A fan box lies loose on a filter panel. This part, one on each long wall, keeps the box from sliding off sideways. Datum: middle of the wall's bottom edge, on its outer face.
- The wall has 3.4 mm holes 17 above the datum, at 40 and 120 either side of the middle.
- The panel's frame starts 5 below the datum, under a soft gasket, and its side stands 2.5 inside the wall's face. It is 70 high.
- The next box in the ceiling leaves 12 mm outside the wall; stay within 10, fixings included.
- Worst push: the box's whole weight, 270 N, on one part, pressing it away from the wall.
- Fitters handle it with bare hands. Damp air to 40 °C.
- 6,000 a year.

The part has to hook past the gasket, so it hangs 11 mm below the wall: 5 mm for the gasket and 6 mm of hold on the frame. A flat plate does this, laser cut from galvanised DX51D, 300 x 40 mm, with 3 mm corners so that it doesn't catch hands. The laser leaves the edges sharp, though, and square edges could cut bare hands. So the plate is deburred all round, on both faces, to a radius of 0.3 mm; anything from 0.2 to 0.5 mm will do. At the lower edge this leaves 5.7 mm of the 6 mm hold flat.

The frame pushes the lower edge outward, and the plate bends at its rivet line, 28 mm higher. There 270 x 28 = 7,560 Nmm meets a section 286 mm wide between the holes. At 2 mm thick that gives 40 N/mm². At 1 mm it would be 158 N/mm², too much for a grade with no guaranteed yield strength.

Four 3.2 mm blind rivets hold it. The plate runs on 12 mm above them, which gives the rivets a lever against the push. Plate and rivet heads stand out 3.3 mm, well inside the gap to the next box.

The model, in build123d:

```python
"""Long strip, drawn lying flat. Its origin is the datum: Y runs up the wall, Z out from it."""

from build123d import *

THICK = 2
RIVET_HOLE = 3.4
EDGE_R = 0.3  # deburred all round, for bare hands
L = 1175
STRIP_H, STRIP_DROP, STRIP_Z = 40, 11, 17
LONG_STRIP, LONG_STRIP_X = 300, (-120, -40, 40, 120)


def pierce(plane, places, d):
    """Round holes through all, square to the plane, in the piece being built."""
    with BuildSketch(plane) as holes:
        with Locations(*places):
            Circle(d / 2)
    extrude(holes.sketch, amount=L, both=True, mode=Mode.SUBTRACT)


length = LONG_STRIP
rivets = LONG_STRIP_X

with BuildPart() as plate:
    with BuildSketch():
        with Locations((0, STRIP_H / 2 - STRIP_DROP)):
            RectangleRounded(length, STRIP_H, 3)
    extrude(amount=THICK)
    fillet(plate.edges().group_by(Axis.Z)[0] + plate.edges().group_by(Axis.Z)[-1], EDGE_R)
    pierce(Plane.XY, [(x, STRIP_Z) for x in rivets], RIVET_HOLE)

result = plate.part
```
